- This part closes one side of a console's wheeled plinth and passes the weight to castors and levelling feet.
- Points are (y back from the frame posts' front face, height above the floor).
- A folded deck butts against the inner face. Its outside runs (750, 92), (750, 170), (−30, 170), (−155, 144), (−155, 92), with bends of 6 mm outside radius.
- Two foot bars of bare stainless steel 304, 75 wide and 10 thick, cross the plinth and end flush with the outer face. They are centred at y 42 and 615, 96 to 106 high.
- Castor bearers, 90 × 8, end at the inner face, centred at y −102 and 699, 100 to 108 high.
- Load: half of a 250 kg cabinet, 1226 N, on castors or on feet.
- Clean-room air; wiped with alcohol and water.
- 120 a year, for left and right.

A flat plate on edge does this job: 3 mm S235, laser cut, welded to its neighbours, with 309L wire at the stainless foot bars, and powder coated with all but these bars. Having no bends, it fits either side.

As a beam between the castors, 801 mm apart, it is strong enough even with the whole 1226 N at mid-span and the deck doing no more than keep it from buckling sideways: 1226 × 801 / 4 / (3 × 78² / 6) = 81 MPa, against a yield of 235.

The outline follows the deck, and its three upper corners have the deck's 6 mm radius, so the weld seam runs round without a step.

The foot bars pass through closed slots of 75.4 × 10.3. The slot's top edge is level with the bar's top, and the 0.3 mm of play lies below. When the cabinet stands on its feet, the plate therefore rests on the bar and the weld does not carry the weight alone. A strip of 3.7 mm remains under each slot.

CAD program (CadQuery, mm):

```python
"""Plinth side. y = 0 is the front face of the frame posts, z = 0 the top of the deck, 170 above the floor."""

import cadquery as cq

DEPTH = 750
PLINTH_TOP, PLINTH_HIGH, PLINTH_T = 170, 78, 3
TOE, TOE_FLAT, TOE_DROP = 155, 30, 26
FOOT_Y = (42, 615)
FOOT_BAR_W, FOOT_BAR_T, FOOT_BAR_Z = 75, 10, 96
PLINTH_OUTLINE = [(DEPTH, -PLINTH_HIGH), (DEPTH, 0), (-TOE_FLAT, 0), (-TOE, -TOE_DROP), (-TOE, -PLINTH_HIGH)]

side = (
    cq.Workplane("YZ")
    .polyline(PLINTH_OUTLINE)
    .close()
    .extrude(PLINTH_T / 2, both=True)
    .edges("|X and (not <Z)")
    .fillet(2 * PLINTH_T)
)

slot_high = FOOT_BAR_T + 0.3
slots = (
    cq.Workplane("YZ")
    .pushPoints([(y, FOOT_BAR_Z + FOOT_BAR_T - PLINTH_TOP - slot_high / 2) for y in FOOT_Y])
    .rect(FOOT_BAR_W + 0.4, slot_high)
    .extrude(PLINTH_T, both=True)
)

result = side.cut(slots)
```
